A small air cylinder swings a sensor boom 30 degrees each way by turning an upright shaft, and this part links the two. Measured from the upper face of the shaft's top bearing (inner ring 20.4 mm), the housing around it rises to 2 mm, with a 28 mm mouth. The shaft continues as a 9.96 mm square, then an M8 thread for a nut that clamps the part down. The cylinder's eye turns on a shoulder screw with an 11 mm long M6 thread, 80 mm from the shaft's axis; its washer's top lies at 3.6 mm, under the part. The push is 190 N, the place is outdoors, and one part a year is needed.

The lever must carry 190 N × 80 mm = 15 N·m into a square, and pass over the housing with little height to spare. I mill it from 6061-T6.

A 20 mm hub, 3.6 mm high, stands on the bearing's inner ring inside the housing's mouth. It lifts the arm to the level of the eye's washer and leaves 1.6 mm above the housing.

The arm is 12 mm thick, enough for the whole M6 thread of the pin. It tapers from a 14 mm radius at the shaft to 9 mm at the pin, following the bending moment. Across the square, its weakest section, it sees some 10 MPa.

The 10 mm square is broached through hub and arm. Its round pilot hole is 10.3 mm, slightly wider than the square, so the broach cuts only the corners.

CAD program (CadQuery, mm):

```python
"""Pan lever. Its hub stands on the upper bearing at z = 0."""

import math
import cadquery as cq

PLAIN_T = 1.6  # ISO 7089 washers, M6 and M8
PIN_THREAD = 6
LUG_W = 16
EYE_W = 12
HIP_Z = 695
CAMBER = 5  # degrees by which the machine's side plates lean in
SWING_Y = 61
MOUNT_Y = 80  # less SWING_Y, this is the height of the cylinder's axis above the face that carries its anchor: 19
PLATE_T = 10
RAIL_LEVEL = -211
BAR_H = 20
HOUSING_L = 22
HOUSING_LIP = 2
FLANGE_T = 8
COLLAR_D = 20
ANCHOR_GAP = MOUNT_Y - SWING_Y - LUG_W / 2
PAN_LEVER = 80
PAN_SQUARE = 10
PAN_LEVER_T = 12
PAN_LEVER_R = 14
PAN_PIN_R = 9
PAN_PILOT = 10.3


def sin(a):
    return math.sin(math.radians(a))


def cos(a):
    return math.cos(math.radians(a))


def level_z(level):
    """Height at which that level of a side plate's inner face lies."""
    return HIP_Z + level * cos(CAMBER) - PLATE_T * sin(CAMBER)


RAIL_Z = level_z(RAIL_LEVEL)
PAN_TOP = RAIL_Z + PLATE_T / 2 + FLANGE_T + HOUSING_L  # the pan housing's lip
PAN_PLANE = RAIL_Z + BAR_H / 2 + ANCHOR_GAP + LUG_W / 2
PAN_LEVER_Z = PAN_TOP - HOUSING_LIP
PAN_LEVER_BOSS = PAN_PLANE + EYE_W / 2 + PLAIN_T - PAN_LEVER_Z

slope = (PAN_LEVER_R - PAN_PIN_R) / PAN_LEVER
across = math.sqrt(1 - slope ** 2)
hub, tip = (PAN_LEVER_R * across, PAN_LEVER_R * slope), (PAN_PIN_R * across, PAN_LEVER + PAN_PIN_R * slope)

lever = (
    cq.Workplane("XY")
    .workplane(offset=PAN_LEVER_BOSS)
    .moveTo(*hub)
    .lineTo(*tip)
    .threePointArc((0, PAN_LEVER + PAN_PIN_R), (-tip[0], tip[1]))
    .lineTo(-hub[0], hub[1])
    .threePointArc((0, -PAN_LEVER_R), hub)
    .close()
    .extrude(PAN_LEVER_T)
)
lever = lever.union(cq.Workplane("XY").circle(COLLAR_D / 2).extrude(PAN_LEVER_BOSS))

height = PAN_LEVER_BOSS + PAN_LEVER_T
lever = (
    lever
    .cut(cq.Workplane("XY").center(0, PAN_LEVER).circle(PIN_THREAD / 2).extrude(height))
    .cut(cq.Workplane("XY").rect(PAN_SQUARE, PAN_SQUARE).extrude(height))
    .cut(cq.Workplane("XY").circle(PAN_PILOT / 2).extrude(height))
)

result = lever
```
